- The thumb slide on each edge of an instrument's battery door. Pushed down 3 mm, it frees the door; a spring returns it, with 3 N at rest and 5 N when pushed.
- Datum: the floor of its recess in the door, at the slide's rest position; up is positive.
- The recess is 8 mm wide, from 15.3 mm below to 11.8 mm above the datum.
- A slot 3.4 mm wide passes through the floor, from -10 to +8.3 mm. The wall there is 3.13 mm thick.
- Behind the wall it carries a steel hook, 1 mm thick, with two 2 mm holes at -2 and +5 mm. The hook mustn't rub on the wall.
- Used outdoors with wet or gloved fingers.
- Two a product, so 1,600 a year.

This is a pad outside, a stem through the slot, and pegs for the hook. At 1,600 a year a small mould pays, and PC-ABS is tough enough for thumb loads.

The pad is 7.4 x 23 mm, with seven cross ridges 0.6 mm high for wet fingers. It has 0.3 mm of play at each side of the recess.

The stem does the stopping. It is 15.3 mm long in a slot of 18.3, which gives exactly the 3 mm of travel. It stands 3.4 mm deep against a 3.13 mm wall, so the hook runs 0.27 mm clear.

Two 1.9 mm pegs place the hook and keep it from turning, and adhesive holds it on.

The mould parts at the back of the pad, with draft both ways. The gate is at the pad's lower end, where 0.8 mm stays free at full travel, so its stub can't shorten the stroke.

The part in build123d (millimetres):

```python
"""Latch. About the middle of the pad's back; z points out of the door."""

import math
from build123d import *

LATCH_Y = -40
LATCH_Z = 146
LATCH_GUIDE = 3.2
HOOK_T = 1
LATCH_PEGS = (-2, 5)
HOOK_Y = -36.6
LOW = (Align.CENTER, Align.CENTER, Align.MAX)
FLIP = Rot(180, 0, 0)


def drafted(place, length, width, height, corner=0.0, draft=1.0):
    """A rectangular block from place along its z, width x height at its start; each side leans out by draft degrees, or in if that is negative."""
    grow = 2 * length * math.tan(math.radians(draft))
    with BuildPart() as solid:
        for z, more in ((0, 0), (length, grow)):
            with BuildSketch(Plane.XY.offset(z)):
                RectangleRounded(width + more, height + more, corner + more / 2) if corner else Rectangle(width + more, height + more)
        loft(ruled=True)
    return place * solid.part


LATCH_PAD, LATCH_STEM = (7.4, 23), (LATCH_Z - 7, LATCH_Z + 8.3)

depth = HOOK_Y - LATCH_Y
with BuildPart() as latch:
    with BuildSketch():
        RectangleRounded(*LATCH_PAD, 1)
    extrude(amount=1.8, taper=3)
    with BuildSketch(Plane.XY.offset(1.8)):
        with GridLocations(1, 2.4, 1, 7):
            Rectangle(LATCH_PAD[0] - 1.4, 1.2)
    extrude(amount=0.6, taper=15)
    add(drafted(Pos(0, sum(LATCH_STEM) / 2 - LATCH_Z) * FLIP, depth, LATCH_GUIDE, LATCH_STEM[1] - LATCH_STEM[0], draft=-0.6))
    with Locations(*[(0, y, -depth) for y in LATCH_PEGS]):
        Cylinder(0.95, HOOK_T + 0.3, align=LOW)

result = latch.part
```
